One pull of a cord must step the elbow lock of a prosthetic arm: design the lever that turns 51 degrees about the elbow's axle and drives an 8-tooth ratchet, 100 a year. It runs on a 12.93 mm steel hub in a gap 2.1 mm wide, inside a cover of 25.5 mm radius, and the cord, 1.6 mm thick, comes from above in front of the axle with about 18 mm of travel and up to 110 N. Seen from the axle, with angles from straight ahead, a fixed spacer of 6.35 mm diameter at 24.15 mm and 117 degrees must stop the lever at both ends; a return spring from that spacer needs a 2 mm pin 17 mm out at 178 degrees when at rest, and a soldered steel leaf pawl, 18 mm long and 0.3 mm thick, needs a straight edge for the 5 mm of its root, its inner face 10.7 mm from the axle. The rest of the pawl is stepped aside over the ratchet, and runs up square to a line 24 degrees below straight ahead, on which its tip stands at rest.

The step is in the pawl and all of the lever lies in one plane, so it is a flat plate, 1.9 mm thick for the 2.1 mm gap. S355 is chosen because the pawl is soldered on. It is laser-cut, its holes are drilled and reamed, and nickel keeps off rust.

The cord's arm is 21 mm long. It rests 24 degrees below level and ends 27 degrees above, so a cord from straight above travels 21 × (sin 24 + sin 27) = 18 mm.

Two horns reach out to 25 mm, 0.5 mm inside the cover, and meet the spacer at either end of the stroke. At full pull a horn takes about 110 × 21 / 23 = 100 N, which bends its root at some 55 MPa.

The pawl's root lies on an edge 11.0 mm from the axle, which leaves room for its 0.3 mm. A 13 mm hole runs on the hub with 0.07 mm of play, inside a ring 3 mm wide.

The part in FreeCAD (millimetres):

```python
"""Lock lever, about the axle at the origin, with the cord's arm along x: at rest it is turned 24 degrees down from here. The ratchet lies below z = 0."""

import math
import FreeCAD as App
import Part
from FreeCAD import Vector


def polar(radius, angle, about=(0, 0)):
    return about[0] + radius * math.cos(math.radians(angle)), about[1] + radius * math.sin(math.radians(angle))


LINK_PIN = 2
HUB_D = 13
BAR_PIVOT = (-11, 21.5)
BAR_COLLAR = 6.35
LEVER_HORN = (23, 2)
RATCHET_ROOT = 10.7
RATCHET_TEETH = 8
LEVER_T = 1.9
LEVER_ARM = 21
LEVER_TAIL = polar(17, 178)
LEVER_REST = -24
LEVER_SLACK = 6
LEVER_STROKE = 360 / RATCHET_TEETH + LEVER_SLACK
PAWL_T = 0.3
PAWL_LENGTH = 18


def bearing_of(a, b):
    return math.degrees(math.atan2(b[1] - a[1], b[0] - a[0]))


def crossing(a, ra, b, rb):
    """Where circles about a and b cross, to the right of the line from a to b."""
    span = math.dist(a, b)
    return polar(ra, bearing_of(a, b) - math.degrees(math.acos((ra ** 2 + span ** 2 - rb ** 2) / (2 * ra * span))), a)


def touching(centre, radius, stop):
    """The angle about the origin between a circle and a stop (distance, radius) that touches it."""
    return (bearing_of((0, 0), centre) - bearing_of((0, 0), crossing((0, 0), stop[0], centre, radius + stop[1]))) % 360


def lobes(*eyes):
    """A lever's outline: circles (centre, radius), each joined to the next by its tangents."""
    loop = eyes + eyes[-2:0:-1]  # out along one side and back along the other
    following = loop[1:] + loop[:1]
    sides = [bearing_of(a, b) - math.degrees(math.acos((ra - rb) / math.dist(a, b)))
             for (a, ra), (b, rb) in zip(loop, following)]
    edges = []
    for i, ((a, ra), (b, rb)) in enumerate(zip(loop, following)):
        start, end = sides[i - 1], sides[i]
        middle = start + (end - start) % 360 / 2
        edges.append(Part.Arc(*(Vector(*polar(ra, turn, a), 0) for turn in (start, middle, end))).toShape())
        edges.append(Part.LineSegment(Vector(*polar(ra, end, a), 0), Vector(*polar(rb, end, b), 0)).toShape())
    return Part.Face(Part.Wire(edges))


TAIL_HOLE = polar(math.hypot(*LEVER_TAIL), bearing_of((0, 0), LEVER_TAIL) - LEVER_REST)

edge, spacer, beside = RATCHET_ROOT + PAWL_T, bearing_of((0, 0), BAR_PIVOT) - LEVER_REST, touching(BAR_PIVOT, BAR_COLLAR / 2, LEVER_HORN)
thickness = Vector(0, 0, LEVER_T)

lever = lobes((TAIL_HOLE, 3), ((0, 0), HUB_D / 2 + 3), ((LEVER_ARM, 0), 2.8)).extrude(thickness)
added = []
for angle in (spacer + beside, spacer - beside - LEVER_STROKE):  # horns that meet the bar's spacer at both ends of the stroke
    added.append(lobes(((0, 0), 6), (polar(LEVER_HORN[0], angle), LEVER_HORN[1])).extrude(thickness))
carrier = Part.makePolygon([  # carries the pawl on its edge
    Vector(edge, 0, 0),
    Vector(edge, -PAWL_LENGTH, 0),
    Vector(edge + 3, -PAWL_LENGTH, 0),
    Vector(edge + 7, 0, 0),
    Vector(edge, 0, 0),
])
added.append(Part.Face(carrier).extrude(thickness))
lever = lever.multiFuse(added).removeSplitter()

for centre, radius in (((0, 0), HUB_D / 2), (TAIL_HOLE, LINK_PIN / 2), ((LEVER_ARM, 0), 1)):
    lever = lever.cut(Part.makeCylinder(radius, LEVER_T + 2, Vector(*centre, -1)))

result = lever
Part.show(result)
```
